Cream turns to butter in this churn by being forced through and round a plunger, and this part is what the cream meets. It sits on the end of a 21 mm wooden rod, whose tip can be turned down to suit, and is pushed and pulled with 50 N, about 50 times a minute for an hour. It must go in and out through the tub's mouth, 119.7 mm across, and its underside lands on a floor that is flat to 73 mm from the axis. It must never come off the rod, trap cream or bring metal into it. It is scalded at 90 °C. Yearly number: 1,000.

A disc with holes shears the cream and has no lapped joints to clean, as a cross would. It is routed and drilled from 15 mm beech board. At 110 mm across it clears the mouth by 4.8 mm all round.

Twelve 12 mm holes, four on a radius of 23 mm and eight on 40 mm, let the cream through and leave at least 8.7 mm of wood between them. Their edges are chamfered 0.5 mm and the rim is rounded 2 mm, so nothing splinters on the floor.

The rod's tenon goes right through a 15 mm hole, while its shoulder bears on the top. For the pull, a 6.1 mm blind hole runs 70 mm in from the rim, along the grain and through the tenon, for a glued wooden peg. It passes between the flow holes and keeps 4.4 mm of wood above and below. Bending along that line is 25 N × 23 mm / 3,400 mm³ = 0.2 MPa.

The model, in FreeCAD:

```python
"""Dasher head."""

import math

import FreeCAD as App
import Part
from FreeCAD import Vector

HEAD_D, HEAD_T, HEAD_EDGE_R = 110, 15, 2
FLOW_D, HOLE_CHAMFER = 12, 0.5
FLOW_RINGS = [(23, 4, 45), (40, 8, 22.5)]  # radius, holes and first angle
TENON_D = 15  # goes through the head and ends flush, so that the head's whole face lands on the bottom
GLUE_GAP = 0.1  # on the diameter
PEG_D, PEG_L = 6, 68  # plain dowel, from the head's rim along its grain and through the tenon
PEG_HOLE, PEG_DEPTH = PEG_D + GLUE_GAP, PEG_L + 2  # blind; drilled through head and tenon together

head = Part.makeCylinder(HEAD_D / 2, HEAD_T)
head = head.makeFillet(HEAD_EDGE_R, [e for e in head.Edges if isinstance(e.Curve, Part.Circle)])
for radius, count, first_angle in FLOW_RINGS:
    for i in range(count):
        angle = math.radians(first_angle + i * 360 / count)
        center = Vector(radius * math.cos(angle), radius * math.sin(angle), 0)
        head = head.cut(Part.makeCylinder(FLOW_D / 2, HEAD_T, center))
flow_edges = [
    e for e in head.Edges if isinstance(e.Curve, Part.Circle) and abs(e.Curve.Radius - FLOW_D / 2) < 1e-6
]
head = head.makeChamfer(HOLE_CHAMFER, flow_edges)
head = head.cut(Part.makeCylinder(TENON_D / 2, HEAD_T))
head = head.cut(
    Part.makeCone(TENON_D / 2, TENON_D / 2 + HOLE_CHAMFER, HOLE_CHAMFER, Vector(0, 0, HEAD_T - HOLE_CHAMFER))
)

# from the blind end out past the rim
peg_hole = Part.makeCylinder(
    PEG_HOLE / 2, PEG_DEPTH + 1, Vector(HEAD_D / 2 - PEG_DEPTH, 0, HEAD_T / 2), Vector(1, 0, 0)
)

result = head.cut(peg_hole)
Part.show(result)
```
